- Separates the two chambers of a double-acting air cylinder; pressure comes from either side in turn.
- Barrel: 50 H9, honed and hard anodised, sliding at up to 0.5 m/s.
- Piston groove: 40 mm across at the floor and 2.8 mm wide, between lands of 49.4. The seal is fitted over a land by hand.
- 0.5 to 10 bar, 15 at proof. The piston has to start at 0.5 bar, where the air gives only 82 N on the return stroke, so drag matters.
- Lithium grease, dry air, -10 to 60 °C.
- A service part; 20,000 a year go into new cylinders.

One symmetrical ring can seal both ways and needs one groove; two lip seals would need two. Low drag decides its section.

The foot is 2.6 wide and 1.6 high, so it nearly fills the 2.8 groove and keeps the ring from rolling. A web 1.8 wide rises from it to a round nose, which touches the bore along a narrow line. Beside the web there is room for the rubber to give, so it presses less hard than a solid block would.

Free, the ring measures 39.8 inside and 50.5 outside. That is 5.35 of rubber in a 5 mm gap, a squeeze of 6.5 %: 0.1 on the floor and 0.25 on the bore. The drag that follows is still to be measured.

Nitrile suits the grease and the temperatures, and stretches over the land. The two-plate mould parts in the ring's middle plane, because the crest of the nose is its greatest diameter. Flash therefore lies on the line that touches the bore, and has to be trimmed there to 0.1 mm at most, as on an O-ring.

The part in OpenSCAD (millimetres):

```openscad
// Piston seal. Double-acting ring with a wide foot, a slim web and a round nose; origin in its middle plane.

$fn = 192;

BORE = 50;
EDGE = 0.3; // broken edges
PISTON_GROOVE_D = 40;
SEAL_FOOT_W = 2.6;
SEAL_FOOT_H = 1.6;
SEAL_WEB = 1.8;
SEAL_GRIP = 0.1; // on the groove's floor
SEAL_SQUEEZE = 0.25; // on the bore

inner = PISTON_GROOVE_D / 2 - SEAL_GRIP;
outer = BORE / 2 + SEAL_SQUEEZE;

module seal_profile() {
    // foot
    translate([inner, -SEAL_FOOT_W / 2])
        offset(r = EDGE) offset(delta = -EDGE)
            square([SEAL_FOOT_H, SEAL_FOOT_W]);
    // web
    translate([inner, -SEAL_WEB / 2])
        square([outer - inner - SEAL_WEB / 2, SEAL_WEB]);
    // nose
    translate([outer - SEAL_WEB / 2, 0])
        circle(SEAL_WEB / 2);
}

rotate_extrude() seal_profile();
```
